At each end of a dumbbell's grip, one body carries the weight selector's fixed parts. 120,000 a year; damp rooms.

Datum: shaft axis, y up; z outward from the body's face at the hand.

- Grip end: 27 mm round, 24 across its top and bottom flats, z −4 to 10. A 20 mm shaft runs on through.
- Steel disc, 97 mm across, turns at z 27.7; its teeth reach back to z 20.7 at radius 53.5, and lugs through its middle to z 26.7 at radius 13.6.
- Two sprung 6 mm balls press on it, 25.5 from the axis, 6° above horizontal.
- A lock pin, 11 wide with a 6 mm nose, slides along z, 35 below the axis. Its button moves 3.5 upward from below and must be reachable by thumb. A cover at the hand's side, 3 thick and sunk 1.5, closes the lock in and backs its spring; two screws hold it.
- A hollow beam, 27 wide and about 20 inside, lies 57.5 above the axis and is screwed on at the hand's side. It takes 100 N sideways, 120 from the face.
- Surrounding plate: hollow of radius 61.5, z 12 to 30.
- Rests on a block 54.5 below the axis. A boss on the block, 17 wide at its foot and z 3.5 to 15, rises to 47 below the axis and pushes the button up; a steel clip, 8 wide, stands behind it to z 24.5.

So many seats in one body call for injection moulding, and the beam's load calls for PA6-GF30. It is a cup of 59 mm radius, 29 mm long, open toward the disc, with 3 mm walls and ribs. That leaves 2.5 mm around it in the plate's hollow. Its underside is flat, 54.5 mm below the axis, to sit on the block.

The grip socket has draft so that it releases, and eight undrafted crush ribs, 0.04 mm tight, take up the play. A 20.1 mm bore near the outer end steadies the body on the shaft. Between the ribs the socket stays loose, which I accept because the flats do the keying.

Blind bores hold the balls and their springs. The lock's chamber opens toward the hand, and windows below admit button, thumb and teeth, and the block's boss and clip. Two 3 mm keys, 19.9 mm over their outsides, fit inside the beam. A cross rib ties them at the loaded end; their strength under 100 N needs testing.

CAD program (FreeCAD, mm):

```python
"""Housing. Pressed on the grip, and steadied on the shaft at its other end. The bridge is the hollow beam."""

import FreeCAD as App
import Part
from FreeCAD import Vector
from math import cos, degrees, radians, sin, tan

WALL, PLAY, DRAFT, LEAST_DRAFT = 3, 0.2, 1, 0.6
SETTINGS = 15
STEP = 360 / SETTINGS
SCREW_D = 3
HOUSING_SCREW_L, PILOT_D = 12, 2.2
LUG_R = 13.6
LEAD_IN = 2.2
DETENT_R = 25.5
BALL_D = 6
DETENT_ANGLES = (-90 - 4 * STEP, -90 + 4 * STEP)
SHAFT_D = 20
CLOSE_BORE = SHAFT_D + PLAY / 2
GRIP_D = 27
GRIP_L = 112
SPIGOT_FLATS = 24
CRUSH = 0.04
HOUSING_AT, HOUSING_R, HOUSING_L, FACE_R, BEVEL_L = 60, 59, 29, 45, 14
BOSS_R, BOSS_H = 19.5, HOUSING_AT - GRIP_L / 2
SOCKET_R, BEARING_Z, THRUST_Z, HOUSING_FLAT = 16.6, 22.5, 27, 54.5
DETENT_FLOOR, TEETH_Z, TEETH_WINDOW, THUMB_W, LEAD_FROM = 4, 18.2, 25, 18, -10
ARC_IN, ARC_OUT, SCREW_R, SUNK = 23.5, 43, 33.5, 1.5
FOOT_ARC, FOOT_SCREW, COVER_ARC, COVER_SCREW = 53, 37, 46, 28.5  # degrees each side
BRIDGE_W = 27
BRIDGE_SEAT = 57.5
NECK_FOOT = 41
NECK_Z = 12
KEY_W, KEY_H, KEY_L, KEY_SPAN = 3, 3, 12, 19.9  # two ribs on the housing, between the bridge's walls, tied by a cross rib at their loaded end
LOCK_R = 35
PIN_D = 6
LOCK_W = 11
LOCK_TOP = 25
LOCK_LOW = 41
GUIDE_Z = 24
BUTTON_T = 8
BUTTON_LOW = 47
RAMP_Z = GUIDE_Z - BUTTON_T  # the button's face toward the hand


def polar(r, angle):
    return r * cos(radians(angle)), r * sin(radians(angle))


FOOT_SCREWS = [polar(SCREW_R, 90 + s * FOOT_SCREW) for s in (1, -1)]
COVER_SCREWS = [polar(SCREW_R, 270 + s * COVER_SCREW) for s in (-1, 1)]
DETENTS = [polar(DETENT_R, a) for a in DETENT_ANGLES]


def turned(*points):
    """The solid of a profile of (radius, z) points."""
    corners = [Vector(0, r, z) for r, z in points]
    profile = Part.Face(Part.makePolygon([*corners, corners[0]]))
    return profile.revolve(Vector(0, 0, 0), Vector(0, 0, 1), 360)


def side_view(width, *points):
    """A prism across x, from its outline: (z, y) for each corner."""
    corners = [Vector(-width / 2, y, z) for z, y in points]
    return Part.Face(Part.makePolygon([*corners, corners[0]])).extrude(Vector(width, 0, 0))


def band(width, low, high, z0, z1, taper, x=0):
    """A block between two heights in y, drawn from z0 to z1, narrowing by the taper."""
    half = width / 2
    inset = abs(z1 - z0) * tan(radians(taper))
    (bottom, b), (top, t) = sorted([(z0, 0), (z1, inset)])
    block = Part.makeWedge(
        b - half, bottom, b - high, t - high, t - half,
        half - b, top, -low - b, -low - t, half - t,
    )
    # the wedge narrows along its own y, which is turned up to z
    block.Placement = App.Placement(Vector(x, 0, 0), App.Rotation(Vector(1, 0, 0), 90))
    return block


def rounds(radius, points, z0, z1, taper=DRAFT):
    """Round pegs at the points, drawn up from z0 to z1, narrowing by the taper."""
    end = radius - (z1 - z0) * tan(radians(taper))
    peg = turned((0, z0), (radius, z0), (end, z1), (0, z1))
    return Part.makeCompound([peg.translated(Vector(x, y, 0)) for x, y in points])


def arc_plate(middle, half, grow, z0, z1):
    """The curved plate of the bridge's foot and of the lock cover, with rounded corners."""
    inner, outer = ARC_IN - grow, ARC_OUT + grow
    half = half + degrees(grow / ARC_IN)
    a, b, c = [Vector(*polar(inner, middle + s * half), z0) for s in (-1, 0, 1)]
    d, e, f = [Vector(*polar(outer, middle + s * half), z0) for s in (1, 0, -1)]
    outline = Part.Wire([
        Part.Arc(a, b, c).toShape(),
        Part.LineSegment(c, d).toShape(),
        Part.Arc(d, e, f).toShape(),
        Part.LineSegment(f, a).toShape(),
    ])
    plate = Part.Face(outline).extrude(Vector(0, 0, z1 - z0))
    corners = [edge for edge in plate.Edges if abs(edge.Vertexes[0].Z - edge.Vertexes[-1].Z) > 1e-3]
    return plate.makeFillet(3, corners)


def foot(grow):
    """The bridge's foot, its back drafted; with grow, its seat in the housing."""
    return arc_plate(90, FOOT_ARC, grow, -SUNK, SUNK).common(
        side_view(4 * ARC_OUT, (-SUNK, 0), (SUNK - 0.5, 0), (SUNK, NECK_FOOT), (SUNK - 1.3, NECK_FOOT + 3), (-SUNK, NECK_FOOT + 3))
    )


def housing_body(wall=0):
    """The housing's outside, with its flat foot and the bridge's channel; with wall, the room inside."""
    face, lean = wall + 0.5 * bool(wall), wall * tan(radians(22.5))
    if wall:
        body = turned((0, wall / 2), (BOSS_R, wall / 2), (BOSS_R + 2, face), (FACE_R - lean, face), (HOUSING_R - wall - 0.3, BEVEL_L + lean), (HOUSING_R - wall, HOUSING_L), (0, HOUSING_L))
    else:
        body = turned((0, 0), (FACE_R, 0), (HOUSING_R - 0.3, BEVEL_L), (HOUSING_R, HOUSING_L), (0, HOUSING_L))
        for z, radius in ((0, 4), (BEVEL_L, 2)):
            rim = [e for e in body.Edges if isinstance(e.Curve, Part.Circle) and abs(e.Curve.Center.z - z) < 1e-3]
            body = body.makeFillet(radius, rim)
    channel = band(BRIDGE_W + 2 * (PLAY + wall) + 0.4, ARC_IN + 8, 2 * HOUSING_R, NECK_Z + 2 * wall, -1, -LEAST_DRAFT).common(
        side_view(HOUSING_R, (-1, ARC_IN), (SUNK + wall, ARC_IN), (SUNK + wall, NECK_FOOT - wall / 3), (NECK_Z + wall, BRIDGE_SEAT - wall / 3), (NECK_Z + wall, 2 * HOUSING_R), (-1, 2 * HOUSING_R))
    )
    return (
        body.cut(band(2 * HOUSING_R, -2 * HOUSING_R, wall - HOUSING_FLAT, TEETH_Z, 0, -LEAST_DRAFT))
        .cut(band(BRIDGE_W + 2 * (PLAY + wall), BRIDGE_SEAT - wall, 2 * HOUSING_R, HOUSING_L, 0, -LEAST_DRAFT))
        .cut(channel)
    )


def grip_socket():
    """Drafted, but for eight crush ribs that make it tight on the grip's spigot."""
    radius, flats = (GRIP_D + PLAY) / 2, (SPIGOT_FLATS + PLAY) / 2
    spread = (BEARING_Z + BOSS_H) * tan(radians(LEAST_DRAFT))
    socket = turned((0, -BOSS_H), (radius + spread, -BOSS_H), (radius, BEARING_Z), (0, BEARING_Z)).common(
        band(2 * GRIP_D, -flats, flats, BEARING_Z, -BOSS_H, -LEAST_DRAFT)
    )
    base = 1.5 - BOSS_H
    length = BEARING_Z - base
    width = SPIGOT_FLATS - 2 * CRUSH
    spigot = Part.makeCylinder(GRIP_D / 2 - CRUSH, length, Vector(0, 0, base)).common(
        Part.makeBox(2 * GRIP_D, width, length, Vector(-GRIP_D, -width / 2, base))
    )
    across = [Part.makeBox(1.2, 2 * SOCKET_R, length, Vector(x - 0.6, -SOCKET_R, base)) for x in (-4, 4)]
    along = [Part.makeBox(2 * SOCKET_R, 1.2, length, Vector(-SOCKET_R, y - 0.6, base)) for y in (-5.5, 5.5)]
    return socket.cut(across[0].multiFuse([across[1], *along]).cut(spigot))


def housing_seats():
    """What opens toward the grip: the lock's chamber and the seats of foot, cover and grip."""
    return [
        band(LOCK_W + 2 * PLAY, -LOCK_LOW - PLAY, -LOCK_TOP + PLAY, GUIDE_Z + PLAY, -1, -LEAST_DRAFT),
        foot(PLAY),
        arc_plate(270, COVER_ARC, PLAY, -1, SUNK),
        grip_socket(),
    ]


def rim_lead_in():
    """The bevel on the housing's lower rim, which finds its way down into the surrounding plate's hollow."""
    bevel = turned((HOUSING_R - LEAD_IN, HOUSING_L), (HOUSING_R + 1, HOUSING_L - LEAD_IN - 1), (HOUSING_R + 1, HOUSING_L))
    return bevel.common(
        Part.makeBox(4 * HOUSING_R, 2 * HOUSING_R, 4 * HOUSING_R, Vector(-2 * HOUSING_R, LEAD_FROM - 2 * HOUSING_R, -2 * HOUSING_R))
    )


screws, low = FOOT_SCREWS + COVER_SCREWS, -LOCK_LOW - PLAY

# ribs, and the cheeks of the thumb opening
ribs = band(THUMB_W + 4.4, -HOUSING_R, low - 0.5, TEETH_Z - 1, 1, -LEAST_DRAFT)
for a in (*DETENT_ANGLES, -35, -145, 90):
    rib = band(2.2, SOCKET_R - 1, HOUSING_R - 2, BEVEL_L + 2, 1, -LEAST_DRAFT)
    ribs = ribs.fuse(rib.rotated(Vector(0, 0, 0), Vector(0, 0, 1), a - 90))
ribs = ribs.common(housing_body(WALL / 2))

part = housing_body().cut(housing_body(WALL)).cut(rim_lead_in())
part = part.fuse(turned((0, -BOSS_H), (BOSS_R - 2.5, -BOSS_H), (BOSS_R, 0), (SOCKET_R, 1), (SOCKET_R - 0.3, THRUST_Z), (0, THRUST_Z)))

# the bridge's keys, and bosses for the detents, the lock and the screws
keys = [
    band(KEY_W, BRIDGE_SEAT - 1, BRIDGE_SEAT + KEY_H, HOUSING_L, HOUSING_L - KEY_L, LEAST_DRAFT, x=s * (KEY_SPAN - KEY_W) / 2)
    for s in (1, -1)
]
for boss in [
    ribs,
    *keys,
    band(KEY_SPAN, BRIDGE_SEAT - 1, BRIDGE_SEAT + KEY_H, HOUSING_L, HOUSING_L - WALL, LEAST_DRAFT),
    rounds(BALL_D / 2 + 2.5, DETENTS, WALL, THRUST_Z - 0.1, LEAST_DRAFT),
    band(LOCK_W + 5.6, low - 2.6, -LOCK_TOP + 2.8, WALL, THRUST_Z - 0.3, LEAST_DRAFT),
    rounds(1.2 * SCREW_D, screws, WALL, HOUSING_SCREW_L),
]:
    part = part.fuse(boss)

# their holes, the openings for the button, a thumb and the index teeth, and the bearing
for opening in [
    rounds(BALL_D / 2, DETENTS, DETENT_FLOOR, THRUST_Z, -LEAST_DRAFT),
    rounds(PILOT_D / 2, screws, 0, HOUSING_SCREW_L, -LEAST_DRAFT),
    rounds(PIN_D / 2 + PLAY, [(0, -LOCK_R)], GUIDE_Z, THRUST_Z, 0),
    band(LOCK_W + 2 * PLAY, -HOUSING_R, low, RAMP_Z - 2, HOUSING_L, -LEAST_DRAFT),
    band(THUMB_W, -HOUSING_R, low - 2.5, WALL + 0.5, HOUSING_L, -LEAST_DRAFT),
    band(2 * TEETH_WINDOW, -HOUSING_R - 1, -BUTTON_LOW, TEETH_Z, HOUSING_L, -DRAFT),
    rounds(CLOSE_BORE / 2, [(0, 0)], BEARING_Z, THRUST_Z, 0),
    rounds(LUG_R + 2 * PLAY, [(0, 0)], BEARING_Z + WALL, THRUST_Z, -DRAFT),
    *housing_seats(),
]:
    part = part.cut(opening)

result = part.removeSplitter()
Part.show(result)
```
